- Lower half of a small round housing on a therapy glove's wrist, where one hose splits into five tubes.
- Datum: centre of the underside, with angles seen from above.
- The cover meets it at height 6 mm, where it is 37 mm across. Three bosses, up to 5 mm thick, come down from the cover to height 3.2 mm. They stand 13.7 mm from the centre, at 88°, 7° and -148°.
- Screws of 2.2 mm come up from below into those bosses. Their heads are 4.2 mm across and 1.8 mm high, and must not touch the pad bonded to the underside.
- Five connectors cross the wall at 44°, -50°, -74°, -98° and -122°, with their axes at height 6. Their bodies are 4.8 mm thick, and flanges hold a wall of up to 2 mm.
- The hose, 8.5 mm thick, enters at 180° at the same height. Tugs on it must not reach the thin lines inside.
- 6,000 a year.

All openings in the wall lie at the joint with the cover, so each half carries half of every seat. Connectors and hose are laid in from above and trapped, with no side cores in the mould. The wall leans by 3.5°, so that the two halves of the mould can shut on each other in those seats without rubbing.

It is moulded in ABS with a wall of 1.5 mm, which fits between the connectors' flanges. Their seats are 5.0 mm across.

At 180° a block thickens the wall into a saddle 4.5 mm long. The hose's sheath is bonded into it and takes the tugs.

Three posts end in cups 1.2 mm deep that centre the cover's bosses. From below, seats 2 mm deep sink the screw heads clear of the pad, and leave 1.2 mm of plastic to clamp.

The model, in CadQuery:

```python
"""Manifold base."""

import cadquery as cq

HUB_R = 18.5
HUB_SPLIT = 6
HUB_WALL = 1.5
BASE_EDGE = 1
HUB_SEAM = 0.4
HUB_DRAFT = 3.5  # the mould's halves shut on each other along this wall, in the seats for hose and connectors
PORTS = {"thumb": 44, "index": -50, "middle": -74, "ring": -98, "little": -122}  # the hose enters at 180
SCREW_R, SCREWS = 13.7, (88, 7, -148)
SCREW_D = 2.2
SCREW_SEAT = 2
BOSS_FOOT = 3.2
BOSS_D = 5
CUP_H = 1.2
PORT_START = 12.5
PORT_D = 4.8
SADDLE_L, SADDLE_W = 4.5, 11  # the sheath is bonded into it, and takes a pull on the hose off the lines
SHEATH_D = 8.5
HOSE_START = 13


def polar(angle, radius, z=0):
    """A place at this angle and radius, with x pointing outwards."""
    return cq.Location((0, 0, 0), (0, 0, 1), angle) * cq.Location((radius, 0, z))


PORT = {name: polar(angle, PORT_START, HUB_SPLIT) for name, angle in PORTS.items()}
HOSE_IN = polar(180, HOSE_START, HUB_SPLIT)  # x runs down the hose


def turned_body(profile):
    """A solid of revolution about the x axis, from (x, radius) points."""
    points = [(profile[0][0], 0), *profile, (profile[-1][0], 0)]
    return cq.Workplane("XY").polyline(points).close().revolve(360, (0, 0), (1, 0)).val()


PORT_END = HUB_R + 1 - PORT_START  # the tube butts on the connector's outer flange
SCREW_AT = [polar(angle, SCREW_R) for angle in SCREWS]


def hub_openings():
    """Seats for the five connectors and for the hose, and the groove that runs round the seam."""
    groove = (
        cq.Workplane("XZ")
        .moveTo(HUB_R, HUB_SPLIT)
        .polygon(4, 2 * HUB_SEAM)
        .revolve(360, (0, 0), (0, 1))
        .val()
    )
    seat = turned_body([(HUB_R - PORT_START - 4, PORT_D / 2 + 0.1), (PORT_END, PORT_D / 2 + 0.1)])
    hose = turned_body([
        (HUB_R - SADDLE_L - HOSE_START - 0.2, SHEATH_D / 2 + 0.05),
        (HUB_R - HOSE_START + 1, SHEATH_D / 2 + 0.05),
    ])
    return [seat.moved(place) for place in PORT.values()] + [groove, hose.moved(HOSE_IN)]


cavity = (
    cq.Workplane("XY", origin=(0, 0, HUB_SPLIT))
    .circle(HUB_R - HUB_WALL)
    .extrude(HUB_WALL - HUB_SPLIT, taper=HUB_DRAFT)
    .faces("<Z").edges().fillet(0.6)
)
saddle = (
    cq.Workplane("XY", origin=(0, 0, 1))
    .center(SADDLE_L - HUB_R - (SADDLE_L - 1.2) / 2, 0)
    .rect(SADDLE_L - 1.2, SADDLE_W + 0.2)
    .extrude(HUB_SPLIT - 1, taper=1)
)
boss_top = BOSS_FOOT + CUP_H
boss = cq.Solid.makeCone(3.6, 3.5, boss_top - 1, pnt=cq.Vector(0, 0, 1))

# head seat, screw hole and cup, from the bottom up
screw_bore = (
    cq.Workplane("XZ")
    .polyline([
        (0, 0),
        (2.4, 0),
        (2.3, SCREW_SEAT),
        (SCREW_D / 2 + 0.1, SCREW_SEAT),
        (SCREW_D / 2 + 0.1, BOSS_FOOT),
        (BOSS_D / 2 - 0.1, BOSS_FOOT),
        (BOSS_D / 2 + 0.2, boss_top),
        (0, boss_top),
    ])
    .close()
    .revolve(360, (0, 0), (0, 1))
    .val()
)

base = (
    cq.Workplane("XY", origin=(0, 0, HUB_SPLIT))
    .circle(HUB_R)
    .extrude(-HUB_SPLIT, taper=HUB_DRAFT)
    .faces("<Z").edges().fillet(BASE_EDGE)
    .cut(cavity)
    .union(saddle)
)
for place in SCREW_AT:
    base = base.union(cq.Workplane(obj=boss.moved(place)))
for place in SCREW_AT:
    base = base.cut(cq.Workplane(obj=screw_bore.moved(place)))
for opening in hub_openings():
    base = base.cut(cq.Workplane(obj=opening))

result = base
```
